At up to 15,000 rpm, and with 3.5 mN m at stall, a small brushed motor drives the first wheel of a servo through this pinion, on a 1.0 mm shaft that ends 3.3 mm above the motor's front face. The wheel has 38 teeth of module 0.3, shifted inward by 0.4 module and thinned by 0.05 mm for backlash, is made of brass, runs on an axis 7.05 mm away and lies 2.25 to 3.05 mm above that face, with 0.15 mm of float upward and 0.05 mm downward; the ratio is 38:9. A fixed hood, 4.1 mm wide inside, closes the space at 3.5 mm, the motor's bearing boss reaches 1.2 mm, and 50,000 pinions a year must stay put on their shafts for the life of the servo.

The load is light: 3.5 mN m at a radius of 1.35 mm is 2.6 N. Brass carries that easily and cuts cleanly at this size. The pinion is turned and reamed from bar, then hobbed.

Nine teeth would be badly undercut in standard form, so the profile is shifted outward by 0.4 module. That also leaves 0.6 mm of metal between the tooth roots and the bore, enough for a press fit. The tips are shortened slightly, and the outside is 3.45 mm, which turns freely in the hood.

The bore is 0.985 mm, 0.015 mm under the shaft, so it needs no glue, flat or screw. The pinion is 1.4 mm long and sits flush with the shaft's end, from 1.9 to 3.3 mm. It therefore covers the wheel even when that floats up, and stays clear of the motor's boss. A chamfer at each end of the bore starts the shaft straight.

CAD program (OpenSCAD, mm):

```openscad
// Motor pinion. Origin: the middle of its lower end, 1.9 mm above the motor's front face; +z points to the shaft's end.

$fn = 96;
eps = 0.01;

MODULE = 0.3;
TEETH = 9;
PINION_SHIFT = 0.4;
PRESSURE_ANGLE = 20;
TIP_CUT = 0.15;  // in modules: the pinions' teeth are shortened to a land of about half a module
PINION_BACKLASH = 0.01;  // the wheel takes the rest
MOTOR_PINION_H = 1.4;
MOTOR_PINION_PRESS = 0.015;
EDGE = 0.1;
GEAR_LEAD_IN = 0.2;
MOTOR_SHAFT_D = 1;
ARC_STEPS = 12;

pitch_r = MODULE * TEETH / 2;
base_r = pitch_r * cos(PRESSURE_ANGLE);
root_r = pitch_r - MODULE * (1.25 - PINION_SHIFT);
tip_r = MODULE * (TEETH + 2 + 2 * PINION_SHIFT - 2 * TIP_CUT) / 2;
thickness = MODULE * (PI / 2 + 2 * PINION_SHIFT * tan(PRESSURE_ANGLE)) - PINION_BACKLASH;
bore = MOTOR_SHAFT_D - MOTOR_PINION_PRESS;

function half_angle(r) =
    let (roll = acos(min(base_r / r, 1)))
    (thickness / (2 * pitch_r) + tan(PRESSURE_ANGLE) - tan(roll)) * 180 / PI - PRESSURE_ANGLE + roll;

function at(r, turn) = [r * cos(turn), r * sin(turn)];

function turned(p, a) = [p.x * cos(a) - p.y * sin(a), p.x * sin(a) + p.y * cos(a)];

// Arc from a through b to c, without its last point
function arc(a, b, c) =
    let (
        u = b - a,
        v = c - a,
        uu = u * u,
        vv = v * v,
        centre = a + [v.y * uu - u.y * vv, u.x * vv - v.x * uu] / (2 * cross(u, v)),
        p = a - centre,
        q = c - centre,
        sweep = atan2(cross(p, q), p * q)
    )
    [for (i = [0 : ARC_STEPS - 1]) centre + turned(p, sweep * i / ARC_STEPS)];

// Involute spur teeth, with one tooth on +x.
module gear_outline() {
    step = 360 / TEETH;
    mid_r = (base_r + tip_r) / 2;
    root_a = half_angle(root_r);
    base_a = half_angle(base_r);
    mid_a = half_angle(mid_r);
    tip_a = half_angle(tip_r);
    tooth = concat(
        [at(root_r, -root_a)],
        arc(at(base_r, -base_a), at(mid_r, -mid_a), at(tip_r, -tip_a)),
        arc(at(tip_r, -tip_a), at(tip_r, 0), at(tip_r, tip_a)),
        arc(at(tip_r, tip_a), at(mid_r, mid_a), at(base_r, base_a)),
        [at(base_r, base_a)],
        arc(at(root_r, root_a), at(root_r, step / 2), at(root_r, step - root_a))
    );
    polygon([for (k = [0 : TEETH - 1]) for (p = tooth) turned(p, step * k)]);
}

// Blank with the bore, its lead-ins and the chamfer on the upper ends of the teeth
module blank(height) {
    rotate_extrude()
        polygon([
            [bore / 2 + GEAR_LEAD_IN, 0],
            [tip_r + eps, 0],
            [tip_r + eps, height - EDGE - eps],
            [tip_r - EDGE, height],
            [bore / 2 + GEAR_LEAD_IN, height],
            [bore / 2, height - GEAR_LEAD_IN],
            [bore / 2, GEAR_LEAD_IN]
        ]);
}

module pinion(height) {
    intersection() {
        blank(height);
        translate([0, 0, -eps])
            linear_extrude(height + 2 * eps)
                gear_outline();
    }
}

pinion(MOTOR_PINION_H);
```
